The user turns this part to widen a spray gun's jet: it opens and shuts the air to the fan jets.

Along its axis, outward from the valve seat:
- Seat: the sharp edge of a 3 mm hole at 0.
- Housing: inner end at 5.5 mm; bore 5.0 mm to about 10.5 mm; then a thread M8 × 0.75 from 12.3 mm to the outer end at 19 mm.
- Air at up to 8 bar surrounds the spindle's inner end and must not escape outward.
- Fully open, the passage at the seat should be no tighter than the hole itself.
- From shut to open in at most 5 turns, by hand, holding its setting.
- The spindle must not come out under pressure. It enters from outside; a clip DIN 6799 3.2 (7 mm across, 0.6 mm thick) can be fitted inside the housing's inner end before mounting.
- O-ring available: 3.2 × 1 mm. 400 a year.

A cone shuts on the seat's edge with its 2 mm tip standing 1 mm into the hole. Three turns of the 0.75 mm thread lift it by 2.25 mm. The gap round the cone is then about 10 mm², more than the hole's 7.1 mm².

At that point the clip, in a groove on the stem, meets the housing's inner end and stops the spindle. Air at 8 bar pushes out with only 0.8 × 19.6 = 16 N.

The 4.9 mm stem carries the O-ring in a 3.3 mm groove, squeezed by 15 % in the housing's bore. The groove stays inside the bore from shut to open, and the ring's friction holds the setting.

The thread lies outside the seal. The knob is 14 mm across with 40 shallow flutes for grip. When the valve is shut it still stands 1.5 mm off the housing, so the cone seats first. It is turned in one piece from brass and nickel plated.

The model, in CadQuery:

```python
"""Valve spindle, z outward from its tip, which lies 1 mm inside the valve seat when shut.

VALVE_SEAT_X and SPINDLE_X are counted from the middle of the gun's body, BLOCK_W wide.
"""

import math
import cadquery as cq

M8_D, M8_PITCH = 8, 0.75
BREAK = 0.3  # chamfer on small turned edges
PLAY = 0.1

# Diameter and width of the groove that a male thread runs out into.
RELIEF_D = round(M8_D - 1.3 * M8_PITCH, 1)
RELIEF_W = math.ceil(round(15 * M8_PITCH, 1)) / 10

BLOCK_W = 40
VALVE_SEAT_X = 8
VALVE_SEAT_D = 3
VALVE_STUD = 6.5
VALVE_BORE = 5
TURNS_IN, TURNS_OUT = 2, 1  # from the setting that SPINDLE_X gives: in to the seat, and out to the clip's stop
SPINDLE_TIP = 1  # stands so far through the seat when shut
SPINDLE_X = VALVE_SEAT_X - SPINDLE_TIP + TURNS_IN * M8_PITCH
SPINDLE_D, CLIP_D, CLIP_T = VALVE_BORE - PLAY, 3.2, 0.6  # groove for a clip DIN 6799 3.2
CLIP_Z = BLOCK_W / 2 - VALVE_STUD - SPINDLE_X - TURNS_OUT * M8_PITCH - CLIP_T
CLIP_GROOVE = CLIP_Z - 0.05, CLIP_Z + CLIP_T
STEM_GROOVE_D, STEM_GROOVE = 3.3, (7.5, 8.9)  # for an O-ring 3.2 x 1
SPINDLE_THREAD, KNOB_Z, KNOB_L, KNOB_D = 14.5, 21.5, 4.5, 14
FLUTES, FLUTE_D, FLUTE_DEPTH = 40, 1, 0.25  # the knob's straight knurl has round grooves
FLUTE_AT = (KNOB_D + FLUTE_D) / 2 - FLUTE_DEPTH

# Outline (diameter, z), in the order of rising z
SPINDLE = [
    (0, 0),
    (VALVE_SEAT_D - SPINDLE_TIP, 0),
    (SPINDLE_D, SPINDLE_D - VALVE_SEAT_D + SPINDLE_TIP),
    # clip groove
    (SPINDLE_D, CLIP_GROOVE[0]),
    (CLIP_D, CLIP_GROOVE[0]),
    (CLIP_D, CLIP_GROOVE[1]),
    (SPINDLE_D, CLIP_GROOVE[1]),
    # O-ring groove
    (SPINDLE_D, STEM_GROOVE[0]),
    (STEM_GROOVE_D, STEM_GROOVE[0]),
    (STEM_GROOVE_D, STEM_GROOVE[1]),
    (SPINDLE_D, STEM_GROOVE[1]),
    # thread with its chamfer and relief
    (SPINDLE_D, SPINDLE_THREAD),
    (RELIEF_D, SPINDLE_THREAD),
    (M8_D, SPINDLE_THREAD + (M8_D - RELIEF_D) / 2),
    (M8_D, KNOB_Z - RELIEF_W),
    (RELIEF_D, KNOB_Z - RELIEF_W),
    (RELIEF_D, KNOB_Z),
    # knob
    (KNOB_D - 2 * BREAK, KNOB_Z),
    (KNOB_D, KNOB_Z + BREAK),
    (KNOB_D, KNOB_Z + KNOB_L - BREAK),
    (KNOB_D - 2 * BREAK, KNOB_Z + KNOB_L),
    (0, KNOB_Z + KNOB_L),
]

spindle = (
    cq.Workplane("XZ")
    .polyline([(d / 2, z) for d, z in SPINDLE])
    .close()
    .revolve(360, (0, 0, 0), (0, 1, 0))
)

flutes = (
    cq.Workplane("XY", origin=(0, 0, KNOB_Z))
    .polarArray(FLUTE_AT, 0, 360, FLUTES)
    .circle(FLUTE_D / 2)
    .extrude(KNOB_L)
)

result = spindle.cut(flutes)
```
